The hollow arm of a rain shower carries water to a threaded outlet near its tip. This part closes the tip and leads the water down into the outlet.

Lengths are from the arm's sawn end, heights from the lowest line of its underside:
- Arm: brass tube about 40 mm wide and 23 mm high, with a 1.5 mm wall, a slightly bowed underside and rounded top.
- Outlet: its 14 mm tail comes up through the underside, centred 13 mm back from the end, and reaches 6 mm high. Its bore is 10 mm.
- Flow 12 l/min, pressure to 5 bar, water to 50 °C.
- A guest may pull down on the tip with 100 N.
- The joint has to stay tight for the arm's life.
- The tip is in plain view and should look like one piece with the chromed arm.
- 5,000 a year.

Plug and end cap are one piece of CW617N brass, milled from flat bar. That avoids a casting and its pores in a part that holds water.

The plug follows the inside of the arm with a 0.1 mm gap and reaches 28 mm in. This long lap is silver brazed, and it backs the arm's thin wall on all sides of the outlet. The cap has the arm's own outline, is 4 mm thick and has a 1 mm rounded edge. Polished and plated together with the arm, it looks like the arm's solid end.

Water enters through a 9 mm port, where 12 l/min runs at about 3 m/s. The port is centred 11 mm above the underside, so its lower edge is at 6.5 mm, just clear of the outlet's tail. A 14.1 mm bore from below takes the tail with room for braze, and goes on up into the port.

The model, in OpenSCAD:

```openscad
/*
End block. Z = 0 is the arm's sawn end, with Z toward the tip; Y = 0 is 2 mm above the lowest line of the underside.
ARM_END and HEAD_Z are measured from the wall.
*/

$fn = 96;

BRAZE_GAP = 0.1;
ARM_W = 40;
ARM_RISE = 21;
ARM_BELLY = 2;
ARM_END = 464;
ARM_CAP = 4;
HEAD_Z = 447;
ARM_WALL = 1.5;
END_BLOCK = 28;
OUTLET_TAIL = 14;
END_PORT = 9;
END_PORT_Y = 9;

outlet = HEAD_Z - ARM_END + ARM_CAP;
eps = 0.01;

// Arc between (-w, y) and (w, y) that bulges by rise, listed counterclockwise.
function arc(w, y, rise, n = 48) =
    let (
        s = sign(rise),
        r = (w * w + rise * rise) / (2 * abs(rise)),
        half = asin(w / r)
    )
    [for (i = [0:n])
        let (t = s * half * (1 - 2 * i / n))
        [r * sin(t), y + rise + s * r * (cos(t) - 1)]];

module round_corners(r) {
    offset(r = r) offset(delta = -r) children();
}

module arm_outline() {
    belly = arc(ARM_W / 2 + 0.4, 0, -ARM_BELLY);
    roof = arc(ARM_W / 2 - 3.5, ARM_RISE - 3, 3);
    polygon(concat(belly, roof));
}

// The roof corners have a radius of 10, the belly corners 2.2.
module arm_section() {
    hull() {
        round_corners(10) arm_outline();
        intersection() {
            round_corners(2.2) arm_outline();
            translate([-ARM_W, ARM_RISE / 2 - ARM_W])
                square([2 * ARM_W, ARM_W]);
        }
    }
}

// Cap with its top edge rounded to radius r.
module cap(r = 1) {
    steps = 24;
    hull()
        for (i = [0:steps]) {
            a = 90 * i / steps;
            linear_extrude(height = ARM_CAP - r + r * sin(a))
                offset(delta = -r * (1 - cos(a)))
                    arm_section();
        }
}

module block() {
    cap();
    translate([0, 0, -END_BLOCK])
        linear_extrude(height = END_BLOCK + eps)
            offset(delta = -(ARM_WALL + BRAZE_GAP))
                arm_section();
}

module port() {
    translate([0, END_PORT_Y, -END_BLOCK - eps])
        cylinder(h = END_BLOCK + outlet + eps, d = END_PORT);
}

module tail() {
    translate([0, -ARM_BELLY, outlet])
        rotate([-90, 0, 0])
            cylinder(h = ARM_BELLY + END_PORT_Y + END_PORT / 2 + 0.5,
                     d = OUTLET_TAIL + BRAZE_GAP);
}

difference() {
    block();
    port();
    tail();
}
```
